If a robot's control fails, its elbow must run into something solid. That is this pin, which stands on the aluminium upper arm and wears a bought polyurethane sleeve.

- Bore in the arm: 16 mm H7, 42 mm deep from the seat face. An M6 screw comes through its floor from behind and reaches 8 mm into the bore.
- Sleeve: 11 mm bore, 20 mm outside, 19 mm long. It stands on the seat face, must not slide off, and can stretch over a small edge.
- A lug on the elbow strikes the sleeve between 4 and 19 mm above the seat, 97 mm from the elbow's axis, from either side.
- Peak drive torque is 412 N m, and the forearm's weight can add 126 N m. The pin must hold both without bending.
- In a full-speed crash the pin may bend, but the castings must survive.
- 1,500 a year.

Torque and weight give (412 + 126) / 0.097 = 5.55 kN, about 12 mm above the seat. The sleeve's bore sets the neck at 11 mm, so the bending stress there is 32 × 66,600 / (π × 11³) = 510 MPa. Plain steel would yield; tempered 42CrMo4 holds. A harder crash bends the neck, which is the part meant to give.

The aluminium needs a long grip. The shank fills the whole 42 mm bore, and about 40 mm of full diameter keeps the peak pressure on its wall near 55 MPa. It is turned 0.04 mm under 16 mm so that it slides in and out by hand. The M6 thread in its foot is 10 mm deep and lets the screw draw it onto the floor.

At the tip a 12 mm bead, 2 mm high and chamfered, lets the sleeve snap on and keeps it there. Every feature lies on one axis, so the pin is turned from bar, then blackened.

CAD program (OpenSCAD, mm):

```openscad
// Elbow stop.

$fn = 96;

SLIP = 0.04;
DRILL_POINT = 140;
PITCH = 1;  // M6

// Elbow stop
seat = 71;
shank_d = 16;
neck = 11;
height = 21;

STOP_HEAD = 2;  // the bead's height
STOP_BEAD = 0.5;  // the bead's step
STOP_FLOOR = 113;  // the level of the bore's floor, which counts from the same plane in the arm as the seat's level, 71

SHANK_CHAMFER = 0.8;
BEAD_CHAMFER = 1;
THREAD_D = 6;
THREAD_DEPTH = 10;

eps = 0.01;

foot = seat - STOP_FLOOR;
top = height - STOP_HEAD;
shank = shank_d - SLIP;
bead = neck + 2 * STOP_BEAD;


// A tapped hole that runs up from z = 0: the thread's major diameter, then the pilot drill with its point.
module tapped(d, depth, pitch) {
    pilot_r = (d - pitch) / 2;
    pilot_depth = depth + 2 * pitch;
    rotate_extrude()
        polygon([
            [0, -eps],
            [d / 2, -eps],
            [d / 2, depth],
            [pilot_r, depth],
            [pilot_r, pilot_depth],
            [0, pilot_depth + pilot_r / tan(DRILL_POINT / 2)]
        ]);
}


// z runs out from the pin's seat. A screw from behind draws it onto the floor of its bore,
// and the buffer snaps over the low bead on its tip.
//
// The buffer passes the drive's peak torque on to the neck, which holds it without bending.
// In a crash at full speed the neck bends before a casting breaks, and the pin is renewed.
module stop_pin() {
    difference() {
        rotate_extrude()
            polygon([
                [0, foot],
                [shank / 2 - SHANK_CHAMFER, foot],
                [shank / 2, foot + SHANK_CHAMFER],
                [shank / 2, (bead - shank) / 2],
                [bead / 2, 0],
                [neck / 2, 0],
                [neck / 2, top],
                [bead / 2, top],
                [bead / 2, height - BEAD_CHAMFER],
                [bead / 2 - BEAD_CHAMFER, height],
                [0, height]
            ]);
        translate([0, 0, foot])
            tapped(THREAD_D, THREAD_DEPTH, PITCH);
    }
}

stop_pin();
```
